One bracket should do three jobs in a lab instrument, so 600 are needed a year. On the right edge of a sliding tray it holds a 6 mm toothed belt: the belt's clamp bears on a face 4 mm outside the tray's edge, with M3 screws 26 and 38 mm below the tray's top, and pulls with up to 31 N. On the left edge it breaks light beams 39 mm below the tray's top and 3 mm outside the edge, in switches with 5 mm slots, where it stops with its middle 10 mm short of the beam at either end of travel. On the clamp's platen it stands upright and breaks a beam 41 mm above the surface, 9 mm beside its middle. All three seats have two M3 threads, 12 mm apart; on the tray they lie 11 mm in from the edge, and on the platen 14 mm from the middle of the switch's slot, which is 5 mm wide too.

All three jobs need a foot on a flat seat and a thin leg about 40 mm long, so a single angle of 2 mm steel covers them. It leaves 1.5 mm on each side in a 5 mm slot.

The leg is 44 mm over the outside. Hanging from the tray it ends 42 mm below the top, and standing on the platen it ends 44 mm above it; both reach 3 mm past their beams. The 24 mm width puts each edge 2 mm past the beam at the switching distance. The leg's inner face stands 2 mm off the tray, which keeps the bend clear of the tray's edge.

The belt pulls along the leg's width, where it is stiff: 31 N × 32 mm over 2 × 24² / 6 mm³ is about 5 MPa. The part is laser-cut, bent once, tumbled and zinc-plated. The belt's two holes do no harm in the flags, because they lie in the middle, where no beam comes.

CAD program (CadQuery, mm):

```python
"""Blade. One ties the tray to the belt; two more are the flags of the tray and the clamp.

Drawn as it hangs on the tray's right edge: z = 0 is the tray's top, and x = 0 the face for the belt's clamp, 4 outside the edge.
On the platen it stands the other way up."""

import cadquery as cq

RAIL_Z = 103
CARRIAGE = (27, 45.4, 13)
TRAY_Z = RAIL_Z + CARRIAGE[2]
TRAY_T = 8
BLADE = (21, 24, 44, 2)
BLADE_SCREW = (15, 6)
BELT_Z = 92
BELT_PLATE_SCREW = 6
CLEAR = {2: 2.4, 3: 3.4, 4: 4.5, 5: 5.5, 6: 6.6}


def bent(foot, width, leg, sheet):
    """A strip bent to a radius of one thickness."""
    return (
        cq.Workplane("XZ")
        .polyline([
            (-foot, 0),
            (-foot, sheet),
            (0, sheet),
            (0, sheet - leg),
            (-sheet, sheet - leg),
            (-sheet, 0),
        ])
        .close()
        .extrude(width / 2, both=True)
        .edges(cq.selectors.NearestToPointSelector((-sheet, 0, 0)))
        .fillet(sheet)
        .edges(">X and >Z")
        .fillet(2 * sheet)
    )


foot, width, leg, sheet = BLADE
blade = (
    bent(foot, width, leg, sheet)
    .copyWorkplane(cq.Workplane("XY", origin=(0, 0, sheet)))
    .pushPoints([(-BLADE_SCREW[0], s * BLADE_SCREW[1]) for s in (-1, 1)])
    .hole(CLEAR[3], sheet)
    .copyWorkplane(cq.Workplane("YZ"))
    .pushPoints([(0, BELT_Z - TRAY_Z - TRAY_T + s * BELT_PLATE_SCREW) for s in (-1, 1)])
    .hole(CLEAR[3], sheet)
)

result = blade
```
